Design the piece that joins a robot's forearm to the output of its roll drive. All distances run outward from the output bearing's end face.

- Bearing inner ring: 59.95 mm pilot, standing 3 mm proud of the fixed outer ring; eight M4 threads on a 48 mm circle; a 4 mm dowel at 24 mm radius, midway between two threads. Screws go in from the forearm's side.
- Wires pass through the middle: 30 mm free.
- A fixed lip seal runs on an 89 mm diameter, at about 1 mm.
- Forearm: 89 mm bore from 3 to 35 mm, ending in a shoulder that must be pulled up tight. A 5 mm dowel stands 6 mm out of that shoulder at 39 mm radius, at the same angle as the bearing's dowel. Eight radial M6 cone-point screws lie at 14 mm, placed to within 0.1 mm.
- Loads: 107 N m peak torque and about 90 N m bending.

Pilot, seal track and forearm fit must share one axis, so they are turned in one chucking from 6061 tube. The seal track is bare aluminium; its wear is to be tested.

The outside is 88.95 mm, a close slide in the forearm. A 6 mm web takes the eight M4 screws round a 32 mm wire hole, and a 66 mm pocket gives the driver room.

The radial screws must pull as well as hold. They bear in a V groove with 45° flanks, whose middle lies at 12.8 mm while the screws stand at 14. Each cone therefore meets one flank only and wedges the forearm's shoulder onto the hub's end. The 1.2 mm offset is far more than the 0.1 mm error of the screws. Under the groove 7.8 mm of wall remains.

Both dowels only set the angle, so they run in radial slots 0.02 mm wider than themselves.

The part in build123d (millimetres):

```python
"""Roll hub. The end face of the bearing's inner ring lies at z = -14, and outward is -z."""

import math
from collections import namedtuple
from build123d import *

SHOULDER_HEIGHT, UPPER_ARM, FOREARM, WRIST_OFFSET, FLANGE_REACH = 350, 760, 540, 150, 127
J1_FACE, J2_FACE, J3_FACE, J4_FACE, J5_FACE, J6_FACE = 127, 109, 90, 194, 82, 77  # where each drive module seats
PILOT_FIT = 0.025
LEAD_IN = 0.5
SLOT_PLAY, SLOT_TRAVEL = 0.02, 2  # a dowel that only clocks runs in a slot, so much wider and longer than itself
HUB_TOP = 248
HUB_SCREW_Z = 227
HUB_POCKET_D = 66
HUB_DOWEL_D = 5
HUB_DOWEL_L = 12
HUB_GROOVE_FLOOR = 2.5
HUB_GROOVE_DEPTH = 3.7
HUB_DRAW = 1.2
BOARD_T = 1.6
CLEAR = {2.5: 2.9, 3: 3.4, 4: 4.5, 5: 5.5, 6: 6.6, 8: 9, 10: 11, 12: 13.5}
BEARING_W = 7
TUBE_PILOT = 5
LIP = 1.5
REAR_FLANGE_T = 8.5
GEAR_FLANGE_T = 10
RING_H = 4.5
READ_GAP = 0.5
CHIP_H = 0.6
MOUNT_STEP = 1.5
MOUNT_T = 2.8
MOUNT_THREAD = 4.5
PAD_ROOM = 3


class Module:
    """Sizes of one drive module. z = 0 lies between output bearing and torque sensor; +z runs back to the drive board."""

    def __init__(s, **sizes):
        vars(s).update(sizes)
        s.out_z = -s.ring_w - s.pilot_h - 0.5
        s.web_z = s.out_z - s.web_t
        s.cup_z = s.cup - s.cup_depth  # the cup's floor nests in the output bearing's inner ring
        s.boss_z = s.cup_z + s.boss_t
        s.clamp_z = s.boss_z + s.clamp_t
        s.tube_z = s.cup_z - TUBE_PILOT
        s.motor_z = s.cup + s.spline_w
        s.front_z = s.motor_z + 6
        s.split_z = s.motor_z + GEAR_FLANGE_T  # where the motor comes off the gear
        s.stack_z = s.front_z + BEARING_W + 1 + s.winding
        s.rear_z = s.stack_z + s.stack + s.winding + 1
        s.brake_z = s.rear_z + REAR_FLANGE_T
        s.encoder_z = s.brake_z + s.brake_h + 0.5
        s.shaft_end = s.encoder_z + RING_H
        s.tube_end = s.shaft_end + 0.5 + RING_H
        s.reader_z = s.tube_end + READ_GAP + CHIP_H
        s.mount_z = s.brake_z - MOUNT_STEP
        s.ledge_z = s.mount_z + s.leg_l - MOUNT_THREAD
        s.plate_z = s.reader_z + BOARD_T + MOUNT_T
        s.board_z = s.plate_z + PAD_ROOM
        s.top_z = s.board_z + BOARD_T
        s.case_r = s.spline_d / 2 + LIP
        s.motor_r = s.stator_d / 2 + 6.5
        s.split_r = math.ceil(s.pitch_d / 2) + 1
        s.wave_pcd = (s.shaft_bore + s.nose_d) / 2


LARGE_TAIL = dict(tube_d=25, tube_bore=21, tube_bearing_d=32, shaft_bore=28, nose_d=40, tail_d=40, snap_t=1.5, snap_w=2.3, snap_d=39, snap_land=5.7, brake_seat=38, flats=36, encoder_d=52, brake_h=18, brake_l=25,
                  board_r=50, post_r=46, leg_w=32, leg_l=35, stage_x=24, pad=(14, 40), finger_r=5, tail="large")
SIZE_40 = Module(name="40", ratio=120, rated=460, peak=800, spline_d=135, spline_w=17, spline_pcd=120, spline_m=6, spline_l=35, wave_l=20, pitch_d=101.6, cup=28.5, cup_depth=34,
                 boss_d=64, boss_t=8, boss_bore=32, cup_pcd=50, cup_m=10, cup_l=25, clamp_t=5, flange_d=161, flange_t=7, seal_h=4, sensor_r=66.5, sensor_t=8.5, waist_t=0.8,
                 bore=140, land=16, mount_pcd=151, mount_m=5, mount_n=12, mount_l=25, keep_l=14, ring_w=20, ring_t=8, ring_d=140, hub_d=116, pilot_h=3.5,
                 out_pcd=100, out_m=6, out_n=12, out_l=20, web_t=8, web_hole=76, dowel=6,
                 stator_d=115, stack=32, gap_d=87, rotor_bore=72, winding=6.5, rim=2.8, brake_d=84, brake_pcd=76, lead_r=49, tie_l=65, **LARGE_TAIL)
SIZE_32 = Module(name="32", ratio=100, rated=189, peak=430, spline_d=110, spline_w=14, spline_pcd=100, spline_m=5, spline_l=30, wave_l=16, pitch_d=81.3, cup=24, cup_depth=28,
                 boss_d=52, boss_t=6.5, boss_bore=26, cup_pcd=40, cup_m=8, cup_l=20, clamp_t=4, flange_d=132, flange_t=6, seal_h=3, sensor_r=54.6, sensor_t=7, waist_t=0.6,
                 bore=115, land=14, mount_pcd=123.5, mount_m=4, mount_n=12, mount_l=20, keep_l=12, ring_w=16, ring_t=6.5, ring_d=114, hub_d=94, pilot_h=3.5,
                 out_pcd=80, out_m=5, out_n=12, out_l=16, web_t=7, web_hole=60, dowel=5,
                 stator_d=85, stack=26, gap_d=63, rotor_bore=51, winding=5.5, rim=2.2, brake_d=69, brake_pcd=62, lead_r=40, tie_l=55, **LARGE_TAIL)
SIZE_20 = Module(name="20", ratio=100, rated=45, peak=107, spline_d=70, spline_w=7.5, spline_pcd=62, spline_m=3, spline_l=18, wave_l=10, pitch_d=50.8, cup=21, cup_depth=21.5,
                 boss_d=32, boss_t=4, boss_bore=16, cup_pcd=24, cup_m=5, cup_l=14, clamp_t=3, flange_d=89, flange_t=5, seal_h=2.5, sensor_r=34.5, sensor_t=4, waist_t=0.5,
                 bore=75, land=12, mount_pcd=82, mount_m=3, mount_n=8, mount_l=16, keep_l=10, ring_w=11, ring_t=5.5, ring_d=75, hub_d=60, pilot_h=2.5,
                 out_pcd=48, out_m=4, out_n=8, out_l=12, web_t=6, web_hole=32, dowel=4,
                 stator_d=60, stack=13, gap_d=43, rotor_bore=33, winding=3.5, rim=1.8, brake_d=50, brake_pcd=44, lead_r=28, tie_l=40,
                 tube_d=15, tube_bore=12, tube_bearing_d=21, shaft_bore=17, nose_d=30, tail_d=25, snap_t=1.2, snap_w=1.75, snap_d=24.2, snap_land=3.6, brake_seat=24.5, flats=23, encoder_d=36, brake_h=11, brake_l=16,
                 board_r=37, post_r=33, leg_w=24, leg_l=30, stage_x=14.5, pad=(8, 28), finger_r=3.2, tail="small")
SIZE = {1: SIZE_40, 2: SIZE_40, 3: SIZE_32, 4: SIZE_20, 5: SIZE_20, 6: SIZE_20}
SEAT = {1: Pos(0, 0, J1_FACE - SIZE_40.flange_t),
        2: Pos(0, SIZE_40.flange_t - J2_FACE, 0) * Rot(90, 0, 90),
        3: Pos(0, SIZE_32.flange_t - J3_FACE, UPPER_ARM) * Rot(90, 0, -120),
        4: Pos(0, 0, J4_FACE + SIZE_20.flange_t) * Rot(180, 0, -135),
        5: Pos(0, -J5_FACE - SIZE_20.flange_t, FOREARM) * Rot(-90, 0, 45),
        6: Pos(0, -J6_FACE - SIZE_20.flange_t, -WRIST_OFFSET) * Rot(-90, 0, 180)}
OUTPUT = {1: SEAT[1],
          2: Pos(0, SIZE_40.flange_t - J2_FACE, SHOULDER_HEIGHT) * Rot(90, 0, 0),
          3: Pos(0, SIZE_32.flange_t - J3_FACE, 0) * Rot(90, 0, 0),
          4: Pos(0, 0, J4_FACE + SIZE_20.flange_t) * Rot(180, 0, 0),
          5: Pos(0, 0, -J5_FACE - SIZE_20.flange_t),
          6: Pos(0, 0, J6_FACE + SIZE_20.flange_t - FLANGE_REACH) * Rot(180, 0, 0)}


def sin(degrees):
    return math.sin(math.radians(degrees))


def cos(degrees):
    return math.cos(math.radians(degrees))


def polar(r, angle):
    return r * cos(angle), r * sin(angle)


def circle_of(pcd, count, start=0):
    return [polar(pcd / 2, start + 360 * k / count) for k in range(count)]


def above(z):
    return Pos(0, 0, z)


def chamfered(profile):
    """Corners (r, z) of a turned profile; a third number chamfers that corner."""
    points = []
    for before, (r, z, *size), after in zip(profile[-1:] + profile[:-1], profile, profile[1:] + profile[:1]):
        for other in (before, after) if size else ():
            share = size[0] / math.hypot(other[0] - r, other[1] - z)
            points.append((r + (other[0] - r) * share, z + (other[1] - z) * share))
        if not size:
            points.append((r, z))
    return points


def half_section(profile):
    with BuildSketch(Plane.XZ) as section:
        with BuildLine():
            Polyline(*chamfered(list(profile)), close=True)
        make_face()
    return section.sketch


def revolved(profile):
    with BuildPart() as solid:
        revolve(half_section(profile), Axis.Z)
    return solid.part


Holes = namedtuple("Holes", "name at spots d depth kind through head sink pitch", defaults=("drill", True, None, None, None))


def tap_drill(holes):
    """Diameter and depth of the hole under a thread."""
    return round(holes.d - holes.pitch + 0.001, 2 if holes.d <= 3 else 1), holes.depth + (0 if holes.through else 3 * holes.pitch)


def bores(patterns):
    """The solids that hole patterns take out."""
    solids = []
    for h in patterns:
        r, mouth = h.d / 2, [(h.d / 2, 0)]
        if h.head:
            mouth = [(h.head[0] / 2, 0), (h.head[0] / 2, -h.head[1]), (r, -h.head[1])]
        if h.sink:
            mouth = [(h.sink / 2 + LEAD_IN, LEAD_IN), (mouth[0][0], mouth[0][0] - h.sink / 2), *mouth[1:]]
        floor = [(r, -h.depth)]
        if h.kind == "tap" and not h.through:
            core, depth = tap_drill(h)
            floor += [(core / 2, -h.depth), (core / 2, -depth)]
        tool = revolved([(0, mouth[0][1]), *mouth, *floor, (0, floor[-1][1])])
        solids += [h.at * Pos(x, y) * tool for x, y in h.spots]
    return solids


def output_spots(s):
    return circle_of(s.out_pcd, s.out_n, 180 / s.out_n)


def output_holes(j):
    s = SIZE[j]
    return [Holes("output screws", OUTPUT[j] * above(s.out_z), output_spots(s), CLEAR[s.out_m], s.web_t)]


def dowel_slot(d):
    with BuildSketch() as slot:
        SlotOverall(d + SLOT_TRAVEL, d + SLOT_PLAY)
    return slot.sketch


def on_output_dowel(j):
    # The pilot centres the driven piece, and the dowel clocks it in a radial slot
    return OUTPUT[j] * Pos(SIZE[j].out_pcd / 2, 0, SIZE[j].out_z)


HUB_END, ON_HUB_DOWEL = J4_FACE + SIZE_20.flange_t - HUB_TOP, OUTPUT[4].inverse() * on_output_dowel(4)


def roll_hub_profile():
    s = SIZE_20
    front, r = s.out_z + s.pilot_h, s.flange_d / 2 - PILOT_FIT
    return [(HUB_POCKET_D / 2, HUB_END, LEAD_IN), (r, HUB_END, 0.8), (r, front, LEAD_IN), (s.hub_d / 2, front, 0.3), (s.hub_d / 2, s.out_z),
            (s.web_hole / 2, s.out_z, LEAD_IN), (s.web_hole / 2, s.web_z, 1), (HUB_POCKET_D / 2, s.web_z)]


HUB_GROOVE_R, HUB_GROOVE_Z = SIZE_20.flange_d / 2 - HUB_GROOVE_DEPTH, J4_FACE + SIZE_20.flange_t - HUB_SCREW_Z + HUB_DRAW
HUB_SLOT_DEPTH = HUB_DOWEL_L / 2 + 1


def roll_hub_holes():
    return [holes._replace(at=above(SIZE_20.out_z)) for holes in output_holes(4)]


floor, flank = HUB_GROOVE_FLOOR / 2, HUB_GROOVE_DEPTH + 1
groove = [(HUB_GROOVE_R + rise, HUB_GROOVE_Z + side * (floor + rise)) for rise, side in ((0, -1), (flank, -1), (flank, 1), (0, 1))]
with BuildPart() as hub:
    revolve(half_section(roll_hub_profile()), Axis.Z)
    revolve(half_section(groove), Axis.Z, mode=Mode.SUBTRACT)
    with BuildSketch(Plane.YZ):  # the slot for the forearm's dowel, with its lead-in
        with Locations((0, HUB_END)):
            Rectangle(HUB_DOWEL_D + SLOT_PLAY, 2 * HUB_SLOT_DEPTH)
            RegularPolygon(HUB_DOWEL_D / 2 + LEAD_IN, 4)
    extrude(amount=SIZE_20.flange_d, mode=Mode.SUBTRACT)
    extrude(ON_HUB_DOWEL * dowel_slot(SIZE_20.dowel), -SIZE_20.web_t, mode=Mode.SUBTRACT)
    add(bores(roll_hub_holes()), mode=Mode.SUBTRACT)

result = hub.part
```
